Design the cover of a switch box on a valve actuator. A shaft turns through it to a beacon on top. Origin: shaft axis at the joint face; z up; mm.

- Box: mouth 99 × 70, R14, 2.5 deep, centred at x 10.5; M4 threads on 100.5 × 73; sealing cord Ø2 in the box's face round the mouth.
- Shaft: Ø11.94 up to a shoulder at z 17.5, with an O-ring 9 × 1.8 at z 14.7. It runs in a bush Ø14 × 8 outside, in line with another in the box. The lid is lowered over shaft and ring.
- Inside: switch screws reach z 5.7, a cam on the shaft z 3.1.
- Dome over the beacon: flange Ø56 at z 17, O-ring 50 × 1.5, four M3 screws on 54 × 38 entering 5.
- Sealing: IP65, in damp and oily air.
- Yearly need: 500.

The shaft sets the height. Its boss starts at 4.5, which is 1.4 above the cam, and holds the bush up to 12.5. A cone from Ø13.0 to Ø12.1 then leads the O-ring in as the lid comes down, and the ring seals at 14.7, below the top face at 17.

The shape is a raised middle on a 5 thick rim, cast in A356 in a gravity die and painted. Solid, the middle would be up to 17 thick. A vault from below leaves 3.5, or 2.3 under the dome's groove, and the ceiling beside it, at 6.5, clears the switch screws by 0.8.

A lip 2 high enters the box with 0.05 a side, so the two bushes line up. On top, a groove 1.2 deep squeezes the dome's O-ring by 20%. The M3 threads lie outside that ring and end blind in posts, so water can't follow them into the box.

The part in build123d (millimetres):

```python
"""Box lid. Its joint face lies on z = 0."""

import math
from build123d import *

BLEND = 4
PILOT_PLAY = 0.1
EDGE_BREAK = 0.5
G14 = 13.16
G14_PITCH = 1.337
BOX_X = 10.5
BOX_L = 112
BOX_W = 84
ROOM_L, ROOM_W, ROOM_R, BOX_WALL = 99, 70, 14, 3
LIP_H = 2
LIP_T = 2.5
BOX_FILLET = 1
BOSS_D = 20
BOX_BUSH_D = 14
BOX_BUSH_L = 8
LID_BOSS_Z = 4.5
LUG_X = 100.5
LUG_Y = 73
LUG_D = 13
LID_M = 4
DOME_THREAD = 7.5
ENTRY_M = 20
LID_T, LID_H, LID_CONE_D, LID_CONE_X, LID_CONE_STRETCH, LID_CONE_ANGLE = 5, 17, 83, 2.5, 8, 43
LID_DECK_H, LID_DECK_ANGLE, LID_BLEND, EAR_FOOT_D = 9.5, 50, 8, 12
LID_CEILING, VAULT_D, VAULT_ANGLE, EAR_POST_D = LID_DECK_H - BOX_WALL, 59, 10, 8
EAR_X, EAR_Y, EAR_D, DOME_M = 54, 38, 10.5, 3
SHAFT_BORE = 12.1
CLEARANCE = {3: 3.4, 4: 4.5, 5: 5.5, 6: 6.6, 8: 9, 10: 11, 16: 17.5}
PITCH = {2.5: 0.45, 3: 0.5, 4: 0.7, 5: 0.8, 6: 1, 8: 1.25, 10: 1.5, 16: 2, G14: G14_PITCH, ENTRY_M: 1.5}
TAP_DRILL = {2.5: 2.05, 3: 2.5, 4: 3.3, 5: 4.2, 6: 5, 8: 6.8, 10: 8.5, 16: 14, G14: 11.8, ENTRY_M: 18.5}
RUN_OUT = 2  # pitches of core hole below a blind thread
SHAFT_RING = (9, 1.8)
DOME_RING = (50, 1.5)
SQUEEZED = 0.8
GROOVE_WIDE = 1.25
LEAD_ANGLE, LEAD_ROOM = 20, 0.2  # an O-ring's lead-in, and how much wider than the ring it opens, ISO 3601-2
DIE_DRAFT = 2
DIE_FILLET = 2
ROOT_FILLET = 1.5
UP = (Align.CENTER, Align.CENTER, Align.MIN)
CUT = Mode.SUBTRACT


def disc(d, z0, z1, mode=Mode.ADD):
    """A round boss, or with CUT a hole, between two heights."""
    with Locations((0, 0, min(z0, z1))):
        Cylinder(d / 2, abs(z1 - z0), align=UP, mode=mode)


def taper(d0, d1, z0, z1, mode=Mode.ADD):
    with Locations((0, 0, z0)):
        Cone(d0 / 2, d1 / 2, z1 - z0, align=UP, mode=mode)


def tapped(m, z0, z1):
    """A blind thread from its mouth at z0, and the core hole beyond it."""
    disc(m, z0, z1, CUT)
    disc(TAP_DRILL[m], z1, z1 + math.copysign(RUN_OUT * PITCH[m], z1 - z0), CUT)


def lean(height, angle=DIE_DRAFT):
    """How far a drafted wall draws in over this height."""
    return height * math.tan(math.radians(angle))


def turned(*corners):
    """Half the section of a round piece, from its corners as (diameter, height)."""
    with BuildSketch(Plane.XZ) as section:
        Polygon(*[(d / 2, z) for d, z in corners], align=None)
    return section.sketch


def hoop(inner, outer, z0, z1):
    return turned((inner, z0), (outer, z0), (outer, z1), (inner, z1))


def groove_sizes(bore, ring, z, depth=SQUEEZED):
    """Root diameter and flanks of the groove for an O-ring that seals outward against a bore."""
    return bore - 2 * depth * ring[1], z - GROOVE_WIDE * ring[1] / 2, z + GROOVE_WIDE * ring[1] / 2


def ring_lead(bore, ring, z, sealed=None):
    """The cone that leads a shaft's O-ring up into a bore, from its mouth at z, as (diameter, height). sealed: the bore that the ring ends in, if it is another."""
    mouth = groove_sizes(sealed or bore, ring, z)[0] + 2 * ring[1] + LEAD_ROOM
    return [(mouth, z), (bore, z + (mouth - bore) / 2 / lean(1, LEAD_ANGLE))]


def countersink(mouth, throat):
    """Cuts the cone between two corners, given as (diameter, height)."""
    (d0, z0), (d1, z1) = sorted((mouth, throat), key=lambda corner: corner[1])
    taper(d0, d1, z0, z1, CUT)


def face_groove(ring):
    """The groove below z = 0 for an O-ring that seals against a flat face."""
    middle, wide = ring[0] + ring[1], GROOVE_WIDE * ring[1]
    return hoop(middle - wide, middle + wide, -SQUEEZED * ring[1], 0)


def level(builder, z):
    """The edges that lie at one height."""
    return builder.edges().filter_by(lambda e: all(abs((e @ t).Z - z) < 0.01 for t in (0, 0.5, 1)))


def on_corners(x, y):
    return [Pos(i * x / 2, k * y / 2) for i in (-1, 1) for k in (-1, 1)]


LID_SCREWS = [Pos(BOX_X, 0) * corner for corner in on_corners(LUG_X, LUG_Y)]
DOME_SCREWS = on_corners(EAR_X, EAR_Y)
LID_LEAD = ring_lead(SHAFT_BORE, SHAFT_RING, LID_BOSS_Z + BOX_BUSH_L)


def room_outline(grow=0):
    with BuildSketch() as outline:
        with Locations((BOX_X, 0)):
            RectangleRounded(ROOM_L + 2 * grow, ROOM_W + 2 * grow, ROOM_R + grow)
    return outline.sketch


def rim_outline():
    with BuildSketch() as outline:
        with Locations((BOX_X, 0)):
            RectangleRounded(BOX_L, BOX_W, LUG_D / 2 + 1)
        with Locations(*LID_SCREWS):
            Circle(LUG_D / 2)
        fillet(outline.vertices().filter_by(lambda v: abs(abs(v.Y) - LUG_Y / 2) > 0.1), DIE_FILLET)
    return outline.sketch


def cone_outline(d):
    with BuildSketch() as outline:
        with Locations((LID_CONE_X, 0)):
            SlotCenterToCenter(LID_CONE_STRETCH, d)
    return outline.sketch


def lid_outside():
    with BuildPart() as outside:
        extrude(room_outline(BOX_WALL + lean(LID_T, LID_DECK_ANGLE)), LID_DECK_H, taper=LID_DECK_ANGLE)
        fillet(level(outside, LID_DECK_H), LID_BLEND)
        extrude(cone_outline(LID_CONE_D + 2 * lean(LID_T, LID_CONE_ANGLE)), LID_H, taper=LID_CONE_ANGLE)
        fillet(outside.edges(Select.NEW).filter_by(lambda e: e.center().Z > 0.1 and e.center().X > 0), LID_BLEND)
        split(bisect_by=Plane.XY.offset(LID_T))
        with Locations(*DOME_SCREWS):
            taper(EAR_FOOT_D, EAR_D, LID_T, LID_H)
        extrude(rim_outline(), LID_T, taper=DIE_DRAFT)
    return outside.part


def lid_hollow():
    """A shallow tray, and the vault over the switches with the shaft's boss in it."""
    crown = LID_H - BOX_WALL - EDGE_BREAK
    with BuildPart() as hollow:
        extrude(Pos(0, 0, -2 * LIP_H) * room_outline(-LIP_T), LID_CEILING + 2 * LIP_H, taper=DIE_DRAFT)
        fillet(level(hollow, LID_CEILING), BOX_FILLET)
        with BuildSketch(Plane.XY.offset(LID_CEILING)) as vault:
            add(cone_outline(VAULT_D))
            with Locations(*DOME_SCREWS):
                Circle(EAR_POST_D / 2, mode=CUT)
            fillet(vault.vertices().filter_by(lambda v: abs(abs(v.Y) - EAR_Y / 2) < EAR_D / 2), BLEND)
        extrude(amount=crown - LID_CEILING, taper=VAULT_ANGLE)
        taper(BOSS_D, BOSS_D + 2 * lean(LID_H - LID_BOSS_Z), LID_BOSS_Z, LID_H, CUT)
        fillet(level(hollow, crown), ROOT_FILLET)
    return hollow.part


with BuildPart() as lid:
    add(lid_outside())
    extrude(room_outline(-PILOT_PLAY / 2), -LIP_H)
    add(lid_hollow(), mode=CUT)
    disc(SHAFT_BORE, 0, LID_H, CUT)
    disc(BOX_BUSH_D, LID_BOSS_Z, LID_BOSS_Z + BOX_BUSH_L, CUT)
    countersink(*LID_LEAD)
    revolve(Pos(0, 0, LID_H) * face_groove(DOME_RING), Axis.Z, mode=CUT)
    with Locations(*DOME_SCREWS):
        tapped(DOME_M, LID_H, LID_H - DOME_THREAD)
    with Locations(*LID_SCREWS):
        disc(CLEARANCE[LID_M], 0, LID_T, CUT)

result = lid.part
```
